The front of a portable mains heater's case carries an 80 mm fan, centred 56 mm above the bench with screws on a 71.5 mm square, and the controls for a standing user: a 47 mm power socket with four M4 screws on a 42 mm square, an M16 pedal socket, two 8 mm lamps and a rocker for a 19.2 x 13 mm opening. It meets the case floor, 13.2 mm up, at M4 threads 16 mm behind the case's front edge, 48 and 67 mm off the middle, and the cover, whose inside lies 83.8 mm off the middle and 212.8 mm up, with shoulders that slope from 179.5 mm up at the sides to 52.5 mm off the middle at the roof, and with screw holes 33 and 98 mm up at 9.5 mm behind the edge and one in the roof at 53.5 mm. Lifting sends about half of 290 N through it, no 12 mm finger may enter, it must be earthed, and 3,000 are needed a year.

The fan wants an upright face and the controls want one that looks up at the user, so one sheet does both. It stands upright to 101 mm, just above the fan's top edge at 96 mm, then leans back 20 degrees. The slope is 119 mm long: both sockets sit one above the other on its left, the lamps and rocker on its right.

I use 1.2 mm DC01 steel, cut, folded and powder coated, with bare screw seats for the earth. Five louvres, 84 mm long, feed the fan. They open downward by 2.8 mm, which keeps a finger out.

Flanges fold back under the floor, along both sides and under the roof. The side flanges must end at 97.5 mm, below the knee, yet the upper cover screws sit at 98 mm; an ear on each flange therefore rises to 105 mm round its screw. The five cover screws enter drawn collars with 2.5 mm of M4 thread, about three and a half turns.

The model, in build123d:

```python
"""Front panel."""

import functools
import math
from build123d import *

UP = (Align.CENTER, Align.CENTER, Align.MIN)
SIDES = (-1, 1)
CLEAR = {3: 3.4, 4: 4.5, 5: 5.5}  # ISO 273 medium
SHEET, BEND_R = 1.2, 1.2
COLLAR_H = 1.3  # drawn collar, tapped M4
LOUVRE_L, LOUVRE_W, LOUVRE_H, LOUVRE_PITCH = 84, 7, 4, 12  # their ends slope at 45 degrees
CASE_L, CASE_W, CASE_TOP, FOOT_H = 283, 170, 214, 12
ROOF_W, SHOULDER_Z = 106, 180
WALL_Y, CEILING = CASE_W / 2 - SHEET, CASE_TOP - SHEET
SIDE_SCREW_IN, SIDE_SCREW_Z = 9.5, (33, 98)
SIDE_SCREW_X = (SIDE_SCREW_IN, CASE_L - SIDE_SCREW_IN)
TOP_SCREW_X = (53.5, CASE_L - SIDE_SCREW_IN)
PANEL_IN, PANEL_GAP = 0.5, 0.3
REAR_X = CASE_L - PANEL_IN
KNEE_Z, SLOPE = 101, 20
BROW_X = PANEL_IN + (CEILING - KNEE_Z) * math.tan(math.radians(SLOPE))
SOLE_L, SIDE_FLANGE_L, SIDE_FLANGE_Z = 26, 16, 16  # flanges under the base and inside the cover
RELIEF_Y, RELIEF_W, TOP_FLANGE_W = 80.5, 1.5, 102
FRONT_FLANGE_TOP = 97.5
FRONT_EAR_X = 3.9
FRONT_EAR_TOP = 105
END_LOUVRE_Z, END_LOUVRES = 77.5, 5
FOOT_IN = 16
FOOT_Y = 67
SOLE_SCREW_Y = 48, 39  # front, beside the fan; rear, not used in this part
FEET = [(x, s * FOOT_Y) for x in (FOOT_IN, CASE_L - FOOT_IN) for s in SIDES]
SOLE_SCREWS = [(x, s * y) for x, y in zip((FOOT_IN, CASE_L - FOOT_IN), SOLE_SCREW_Y) for s in SIDES]
SOCKET_AT, PEDAL_AT, SELECTOR_AT, LAMPS_AT = (-30, 75.5), (-30, 24.5), (40, 39), [(28, 80), (58, 80)]
SOCKET_HOLE = 47.5
SOCKET_SCREWS = 42
PEDAL_HOLE = 16.2
LAMP_HOLE = 8.2
SELECTOR = dict(rim=(21, 15, 2), cut=(19.2, 13), depth=12.5, tilt=10, tab=(4.8, 7.5), tabs=[(-7, 0), (0, 0), (7, 0)])
CASE_FAN = dict(side=80, depth=25, pitch=71.5, flange=4, bore=76.4, hub=35, arms=4, arm=3)
FAN_Z = 56.25
FAN_SCREWS = [(a * CASE_FAN["pitch"] / 2, FAN_Z + b * CASE_FAN["pitch"] / 2) for a in SIDES for b in SIDES]


def seat(at, way, x=None):
    """A place whose z points along way."""
    return Plane(origin=at, x_dir=x, z_dir=way).location


def lean(degrees):
    return math.sin(math.radians(degrees)), math.cos(math.radians(degrees))


def column(top, way, count):
    """The places of louvres that open downward."""
    return [seat(top, way, Vector(0, 0, 1).cross(Vector(way))) * Pos(0, -k * LOUVRE_PITCH) for k in range(count)]


CONTROLS = seat((PANEL_IN, 0, KNEE_Z), (-lean(SLOPE)[1], 0, lean(SLOPE)[0]), (0, -1, 0))
SOCKET, PEDAL = CONTROLS * Pos(*SOCKET_AT), CONTROLS * Pos(*PEDAL_AT)
SOCKET_SEATS = [SOCKET * Pos(a * SOCKET_SCREWS / 2, b * SOCKET_SCREWS / 2) for a in SIDES for b in SIDES]
SELECTOR_SEAT = CONTROLS * Pos(*SELECTOR_AT) * Rot(0, 0, 90)
BEHIND = Pos(0, 0, -SHEET) * Rot(180, 0, 0)  # from a sheet's outer face to its inner one
COVER_SEATS = [[seat((x, s * CASE_W / 2, z), (0, s, 0)) for s in SIDES for z in SIDE_SCREW_Z] + [Pos(top, 0, CASE_TOP)] for x, top in zip(SIDE_SCREW_X, TOP_SCREW_X)]  # front, rear
FRONT_LOUVRES, REAR_LOUVRES = (column((x, 0, END_LOUVRE_Z), (s, 0, 0), END_LOUVRES) for x, s in zip((PANEL_IN, REAR_X), SIDES))
FRONT_COLLARS, REAR_COLLARS = ([place * Pos(0, 0, -SHEET) * BEHIND for place in row] for row in COVER_SEATS)
FAN_SEATS = [seat((PANEL_IN, y, z), (-1, 0, 0)) for y, z in FAN_SCREWS]


def folded(*corners):
    """The section of a folded sheet; the corners of its outer face run anticlockwise."""
    at, *rest = map(Vector, corners)
    with BuildSketch(mode=Mode.PRIVATE) as section:
        with BuildLine():
            for corner, onward in zip(rest, rest[1:]):
                before, after = (corner - at).normalized(), (onward - corner).normalized()
                setback = (BEND_R + SHEET) * math.tan(math.radians(before.get_angle(after) / 2))
                Line(at, corner - before * setback)
                at = corner + after * setback
                TangentArc(corner - before * setback, at, tangent=before)
            Line(at, rest[-1])
            offset(amount=SHEET, side=Side.LEFT)
        make_face()
    return section.sketch


@functools.cache
def hood():
    """A louvre's outside: open at -y, falling to the other three sides."""
    with BuildPart(mode=Mode.PRIVATE) as form:
        with BuildSketch(Plane.YZ):
            Polygon((-LOUVRE_W / 2, 0), (LOUVRE_W / 2, 0), (-LOUVRE_W / 2, LOUVRE_H), align=None)
        extrude(amount=LOUVRE_L / 2, both=True)
        with BuildSketch(Plane.XZ):
            Trapezoid(LOUVRE_L, LOUVRE_H, 45, align=(Align.CENTER, Align.MIN))
        extrude(amount=LOUVRE_W, both=True, mode=Mode.INTERSECT)
    return form.part


def lance(form, places):
    """Louvres, pushed out of the sheet."""
    add([place * form for place in places])
    add([place * Pos(0, 0, -SHEET) * form for place in places], mode=Mode.SUBTRACT)


def pierce(places, d):
    """Holes through one thickness of sheet."""
    with Locations(*places):
        Cylinder(d / 2, 2 * (SHEET + COLLAR_H), mode=Mode.SUBTRACT)


def collars(places):
    """Drawn collars, tapped M4, that stand on the given places."""
    with Locations(*places):
        Cylinder((4 + SHEET) / 2, COLLAR_H, align=UP)
    pierce(places, 4)


def panel_outline(flange_top):
    """An end panel seen along x: it follows the cover, and steps in where flanges are folded from it."""
    rise = (CASE_TOP - SHOULDER_Z) / ((CASE_W - ROOF_W) / 2)
    edge, shoulder, neck = WALL_Y - PANEL_GAP, SHOULDER_Z - 2 * PANEL_GAP, CEILING - BEND_R - 1.5 * SHEET
    with BuildSketch(mode=Mode.PRIVATE) as outline:
        Polygon((0, FOOT_H), (RELIEF_Y, FOOT_H), (RELIEF_Y, flange_top + RELIEF_W), (edge, flange_top + RELIEF_W), (edge, shoulder), (edge - (neck - shoulder) / rise, neck),
                (TOP_FLANGE_W / 2, neck), (TOP_FLANGE_W / 2, CEILING), (0, CEILING), align=None)
        mirror(about=Plane.YZ)
    return Plane.YZ * outline.sketch


def side_flanges(face_x, tip_x, top):
    """The two flanges of an end panel that the cover is screwed to."""
    for s in SIDES:
        corners = [(tip_x, s * WALL_Y), (face_x, s * WALL_Y), (face_x, s * RELIEF_Y)]
        extrude(Pos(0, 0, SIDE_FLANGE_Z) * folded(*corners[::s if tip_x > face_x else -s]), amount=top - SIDE_FLANGE_Z, dir=(0, 0, 1))


section = folded((TOP_SCREW_X[0] + SIDE_SCREW_IN, CEILING), (BROW_X, CEILING), (PANEL_IN, KNEE_Z), (PANEL_IN, FOOT_H), (SOLE_L, FOOT_H))
with BuildPart() as panel:
    extrude(Plane.XZ * section, amount=WALL_Y, both=True)
    extrude(panel_outline(FRONT_FLANGE_TOP), amount=CASE_L, dir=(1, 0, 0), mode=Mode.INTERSECT)
    side_flanges(PANEL_IN, SIDE_FLANGE_L, FRONT_FLANGE_TOP)
    with Locations(*[(SIDE_FLANGE_L, s * (WALL_Y - SHEET / 2), FRONT_FLANGE_TOP) for s in SIDES]):  # ears for the upper screws
        Box(SIDE_FLANGE_L - FRONT_EAR_X, SHEET, FRONT_EAR_TOP - FRONT_FLANGE_TOP, align=(Align.MAX, Align.CENTER, Align.MIN))
    collars(FRONT_COLLARS)
    lance(hood(), FRONT_LOUVRES)
    pierce(FAN_SEATS + SOCKET_SEATS + [(x, y, FOOT_H) for x, y in FEET[:2] + SOLE_SCREWS[:2]], CLEAR[4])
    pierce([SOCKET], SOCKET_HOLE)
    pierce([PEDAL], PEDAL_HOLE)
    pierce([CONTROLS * Pos(*at) for at in LAMPS_AT], LAMP_HOLE)
    with Locations(SELECTOR_SEAT):
        Box(*SELECTOR["cut"], 4 * SHEET, mode=Mode.SUBTRACT)

result = panel.part
```
